A palletizing arm's turntable rides on a crossed roller bearing. This part clamps the bearing's outer race to the turntable from below and carries the swing's stop. Heights are from the floor.

- Race: 470 mm outside, height 226 to 256; its inner edge is at 412 mm. Grease enters its outer groove at height 241.
- Turntable: 556 mm across, underside at 270, with a 470 mm spigot down onto the race. M10 threads every 15° on a 528 mm circle; the place at 142.5° is for a 10 mm locating pin.
- Fixed neck inside: 428 mm across.
- Stop: a 30 mm pin stands radially from the neck at 320° (seen at mid-swing), height 190, radius 214 to 272. It must be met at ±167° of swing, with up to 55 kN.
- A 6 mm gauge pin enters radially at 105°, height 215, to mark zero.
- Tilting moment: up to 10 kN m.

150 a year.

The stop's blow speaks against brittle grey iron, so the ring is cast in ductile iron, with the stop dog in one piece.

A lip with a 436 mm opening carries the race and clears the neck by 4 mm. The top face ends 0.25 mm short of the turntable, so the screws clamp the race and not just the rim. The bore is ground to 0.01 mm of play on the measured race.

Twenty-three M10 screws enter from below through open pockets. At 10 kN m the worst one gains 4 × 10,000 / (23 × 0.528) = 3.3 kN, small beside its preload. The dog fills the 24th pocket, and the locating pin takes that screw's place.

The dog's flanks stand 13° to either side, so they lie along the pin on contact. The dog hangs from the rim's underside at height 238; at that root, 36 x 88 mm, 55 kN on a 48 mm lever gives 57 MPa. A small lug takes the gauge hole, and the grease nipple's bore runs through a rib between two pockets.

The part in CadQuery (millimetres):

```python
"""Bearing ring."""

import math
import cadquery as cq

WAIST_RANGE = 165
OVERRUN = 2  # degrees from a limit to its stop
DRAFT = 1  # degrees, on all castings
STOCK = 3  # on cast faces that are machined
LEAD_IN = 0.5  # chamfer on seats, spigots and shaft ends
PILOT_PLAY = 0.01  # on the diameter of the bore, which is ground to suit the measured race
PITCH = {6: 1}  # ISO 261, coarse
CLEAR = {10: 11}  # ISO 273, medium
COUNTERBORE = {10: 18}
DRILL_POINT, JIG_POINT = 140, 118
DOWEL = 10
DOWEL_LENGTH = 24
NIPPLE = 6
ZERO_PIN = 6  # each axis is zeroed with a gauge pin through two reamed holes


def polar(length, angle):
    return length * math.cos(math.radians(angle)), length * math.sin(math.radians(angle))


def down(z):
    return cq.Plane((0, 0, z), (1, 0, 0), (0, 0, -1))


def girth(angle, distance, z):
    """The plane at that distance from the z axis and that height, which looks away from the axis."""
    return cq.Plane((*polar(distance, angle), z), (0, 0, 1), (*polar(1, angle), 0))


RACE_OD = 470
RACE_WIDTH = 30
RACE_Z = 226
PINCH = 0.25  # the bearing ring meets the outer race this much before it meets the turntable, so that its screws clamp the race
DOG_ANGLE, DOG_FROM, DOG_TO, DOG_TIP, DOG_BOTTOM = 140, 240, 276, (250, 264), 184
WAIST_PIN = 30
WAIST_PIN_Z = 190
ZERO_ANGLE, ZERO_Z, ZERO_LUG, ZERO_LUG_BOTTOM = 105, 215, (219, 243, -12, 12), 208  # a lug under the bearing ring, which passes over the stop pin
TABLE = 556
TABLE_UNDER = 270
RIM_PCD, RIM_SCREWS, RIM_BOTTOM, POCKET_WIDTH, POCKET_TOP = 528, 24, 238, 52, 255
RIM_START = 142.5  # the dog fills this pocket, and a dowel in its screw's place clocks the ring to the turntable
RING_SKIRT, RING_LIP, RING_BOTTOM, RING_SEAT = 492, 436, 216, 257
RING_TOP = TABLE_UNDER - PINCH


def oblong(x0, x1, y0, y1, r):
    return (
        cq.Sketch()
        .push([((x0 + x1) / 2, (y0 + y1) / 2)])
        .rect(x1 - x0, y1 - y0)
        .reset()
        .vertices()
        .fillet(r)
        .reset()
    )


def spun(*corners, plane=cq.Plane.XY()):
    """A solid of revolution about the plane's axis, through corners (radius, height) or (radius, height, rounding)."""
    profile = cq.Sketch().polygon([c[:2] for c in (*corners, corners[0])])
    for x, y, *rounding in corners:
        if rounding:
            profile = profile.reset().vertices(cq.NearestToPointSelector((x, y, 0))).fillet(rounding[0])
    solid = cq.Workplane("XZ").placeSketch(profile.reset()).revolve(360, (0, 0, 0), (0, 1, 0))
    return cq.Workplane(obj=solid.val().moved(plane.location))


def dog():
    """Its flanks lie along the stop pin where they meet it, and it narrows toward its tip."""
    clear = WAIST_PIN / 2 - (RING_SEAT - WAIST_PIN_Z) * math.tan(math.radians(DRAFT))
    cos, sin = polar(1, WAIST_RANGE + OVERRUN - 180)
    one_flank = [(x * cos - clear * sin, x * sin + clear * cos) for x in (DOG_FROM - 10, DOG_TO + 10)]
    return (
        cq.Workplane("XY", origin=(0, 0, DOG_BOTTOM - 1))
        .polyline([*one_flank, *[(x, -y) for x, y in one_flank[::-1]]])
        .close()
        .extrude(RING_SEAT - DOG_BOTTOM + 1)
        .rotate((0, 0, 0), (0, 0, 1), DOG_ANGLE)
        .intersect(
            spun(
                (DOG_TIP[0], DOG_BOTTOM, 2),
                (DOG_TIP[1], DOG_BOTTOM, 2),
                (DOG_TO, RING_BOTTOM, 10),
                (DOG_TO + 0.8, RING_SEAT),
                (DOG_FROM, RING_SEAT),
                (DOG_FROM, RING_BOTTOM),
            )
        )
    )


def bearing_ring_casting():
    top, rough = TABLE_UNDER + STOCK, RACE_OD / 2 - STOCK
    casting = spun(
        (RING_LIP / 2 + 0.3, RING_BOTTOM, 2),
        (RING_SKIRT / 2 - 1, RING_BOTTOM, 4),
        (RING_SKIRT / 2, RIM_BOTTOM),
        (TABLE / 2 - 0.7, RIM_BOTTOM, 2),
        (TABLE / 2, top),
        (rough, top),
        (rough - 1, RACE_Z + STOCK, 3),
        (RING_LIP / 2, RACE_Z + STOCK),
    )
    pocket = (
        cq.Workplane("XY", origin=(0, 0, RIM_BOTTOM - 1))
        .placeSketch(oblong(RING_SKIRT / 2 + 1, TABLE / 2 + 20, -POCKET_WIDTH / 2, POCKET_WIDTH / 2, 10))
        .extrude(POCKET_TOP - RIM_BOTTOM + 1, taper=2)
    )
    for k in range(1, RIM_SCREWS):
        casting = casting.cut(pocket.rotate((0, 0, 0), (0, 0, 1), RIM_START + 360 * k / RIM_SCREWS))
    zero_lug = (
        cq.Workplane(down(RING_BOTTOM + 5))
        .placeSketch(oblong(*ZERO_LUG, 3))
        .extrude(RING_BOTTOM + 5 - ZERO_LUG_BOTTOM, taper=DRAFT)
        .faces("<Z")
        .edges()
        .fillet(2)
        .rotate((0, 0, 0), (0, 0, 1), ZERO_ANGLE)
    )
    return casting.union(dog()).union(zero_lug)


# the top face, and the bore with its lead-in
bore = (RACE_OD + PILOT_PLAY) / 2
ring = bearing_ring_casting().cut(
    spun(
        (0, RACE_Z),
        (bore, RACE_Z),
        (bore, RING_TOP - LEAD_IN),
        (bore + LEAD_IN, RING_TOP),
        (TABLE, RING_TOP),
        (TABLE, TABLE_UNDER + STOCK + 1),
        (0, TABLE_UNDER + STOCK + 1),
    )
)

# rim screws
ring = (
    ring.copyWorkplane(cq.Workplane(down(POCKET_TOP)))
    .polarArray(RIM_PCD / 2, 360 / RIM_SCREWS - RIM_START, 360 / RIM_SCREWS, RIM_SCREWS - 1, fill=False)
    .cboreHole(CLEAR[10], COUNTERBORE[10], RING_SEAT - POCKET_TOP, TABLE_UNDER - POCKET_TOP + STOCK + 1)
)

# reamed dowel hole
core, depth = DOWEL - 0.2, DOWEL_LENGTH / 2
ring = ring.cut(
    spun(
        (0, -depth - 2 - core / 2 / math.tan(math.radians(DRILL_POINT / 2))),
        (core / 2, -depth - 2),
        (core / 2, -depth),
        (DOWEL / 2, -depth),
        (DOWEL / 2, 0.01),
        (0, 0.01),
        plane=cq.Plane((*polar(RIM_PCD / 2, RIM_START), RING_TOP)),
    )
)

# grease nipple, through a rib to the groove round the outer race
ring = ring.copyWorkplane(
    cq.Workplane(girth(45, TABLE / 2, RACE_Z + RACE_WIDTH / 2 + 3))
).cboreHole(NIPPLE - PITCH[NIPPLE], NIPPLE, 8, (TABLE - RACE_OD) / 2 + 1)

# gauge pin hole
depth = RING_SKIRT / 2 - ZERO_LUG[0]
ring = ring.cut(
    spun(
        (0, -depth - ZERO_PIN / 2 / math.tan(math.radians(JIG_POINT / 2))),
        (ZERO_PIN / 2, -depth),
        (ZERO_PIN / 2, 0.01),
        (0, 0.01),
        plane=girth(ZERO_ANGLE, RING_SKIRT / 2, ZERO_Z),
    )
)

result = ring
```
